Background: in a small water-running robot, a driver board lies on top of each servo block. It needs a cover against drips and stray leads. There are two boards in a robot, so 20 covers a year.

Requirements, in mm, with x aft from the block's front edge, y outward from the hull's centre plane and z up from the block's top:
- The block's top is flat nylon, from x 0 to 31 and y 9.5 to 28.5.
- The board covers x 9.2 to 26.2 and y 2.25 to 22.25, and overhangs the block inboard.
- Its two plugs face aft and are pulled out in service, with the cover in place. The board is 0.6 thick, and the leads run into the plugs at z 2.1.
- A battery is lifted out just ahead of x -0.3.
- The room for the other side's cover begins at the centre plane. A cable, 0.8 thick, runs along y 25.8.
- The hull's lid is 9 above the block.
- No load but handling; as light as possible.

Nothing loads this cover, so its mass decides. Polycarbonate film of 0.3 mm is enough once it is folded. It is laser cut as one flat blank, and its flaps are bent down over a form.

Three flaps, ahead and on both sides, stiffen the top. Where they stand on the block, they are bonded to it. The aft end stays open, so both plugs can be pulled without touching the bond.

It is 26.5 long, 23.9 wide and 6 high. That covers the board to just past its aft edge, leaves about 1.6 beside it, and keeps 0.3 from the centre plane and more than 1 from the cable. The inner side overhangs the block as the board does, so the bond relies on the outer flap and part of the front one. Folds have an inner radius of 0.3, equal to the film's thickness.

The model, in OpenSCAD:

```openscad
// Controller case. A driver board's cover: a top with three flaps, open aft for the plugs.
// The origin is at the middle of its length and width, level with the block's top: x 13.25, y 12.25 and z 0 in the brief.

$fn = 96;

FILM = 0.3;
CASE_X0 = 64.5;
CASE_X1 = 91;
CASE_W = 23.9;
CASE_H = 6;
CASE_FOLD_R = 0.3;
CASE_L = CASE_X1 - CASE_X0;

fold = CASE_FOLD_R + FILM;

module rounded_rectangle(length, height, r) {
    offset(r = r)
        square([length - 2 * r, height - 2 * r], center = true);
}

// The top and its two folded flaps, open below
module folded_film(length) {
    intersection() {
        difference() {
            rounded_rectangle(length, 2 * CASE_H, fold);
            rounded_rectangle(length - 2 * FILM, 2 * (CASE_H - FILM), CASE_FOLD_R);
        }
        translate([-length, 0])
            square([2 * length, 2 * CASE_H]);
    }
}

union() {
    // Top and side flaps
    translate([fold / 2, 0, 0])
        rotate([90, 0, 90])
            linear_extrude(height = CASE_L - fold, center = true)
                folded_film(CASE_W);

    // Front flap
    rotate([90, 0, 0])
        linear_extrude(height = CASE_W - 2 * fold, center = true)
            intersection() {
                folded_film(CASE_L);
                translate([-CASE_L, 0])
                    square([CASE_L, 2 * CASE_H]);
            }
}
```
